A 28 inch carbon propeller is held on a drone motor by four M3 screws, and their heads must not dig into the laminate. This part lies between the heads and the propeller. The propeller's hub is 32 mm across and 8 mm thick, with a 10 mm centre bore and four 3.4 mm holes on a 23 mm circle. The screws are 16 mm long with 5.7 mm heads, and need about 5 mm of thread in the motor below. The propeller pulls up with 72 N and takes up to 3 N·m. It spins at up to 3,900 rpm in ash and dust. The yearly number is 360.

Thrust pulls the propeller up against this plate, 18 N to each screw, on top of the clamping force. A stiff washer common to all four screws spreads that over the whole hub.

It is 6061, turned from bar, because a round part comes off the lathe balanced. The four 3.4 mm holes are then drilled in a jig on the 23 mm circle.

At 31 mm across, the plate stays just inside the hub, and the screw heads sit wholly on its flat face. It is 3 mm thick. With 8 mm of hub that leaves 5 mm of a 16 mm screw for the motor's thread. The upper rim has a 0.5 mm chamfer, so there is no sharp edge where hands turn the propeller. The middle is solid and covers the propeller's 10 mm bore. No screw or pin needs a hole there, and even a 4 mm one would let ash and dust through the bore into the motor's hollow shaft. The shaft is closed at the bottom, so the dirt would stay there and could upset the rotor's balance.

CAD program (OpenSCAD, mm):

```openscad
// Propeller plate.

$fn = 96;

M3_CLEAR = 3.4;
LEAD_IN = 0.5;
PROP_PCD = 23;
PROP_PLATE_D = 31;
PROP_PLATE_T = 3;
DIAGONALS = [45, 135, 225, 315];
eps = 0.01;

module plate() {
    cylinder(d = PROP_PLATE_D, h = PROP_PLATE_T - LEAD_IN);
    // chamfered top rim
    rotate_extrude()
        polygon([
            [0, 0],
            [PROP_PLATE_D / 2, 0],
            [PROP_PLATE_D / 2, PROP_PLATE_T - LEAD_IN],
            [PROP_PLATE_D / 2 - LEAD_IN, PROP_PLATE_T],
            [0, PROP_PLATE_T]
        ]);
}

module prop_holes() {
    for (a = DIAGONALS)
        rotate([0, 0, a])
            translate([PROP_PCD / 2, 0, -eps])
                cylinder(d = M3_CLEAR, h = PROP_PLATE_T + 2 * eps);
}

difference() {
    plate();
    prop_holes();
}
```
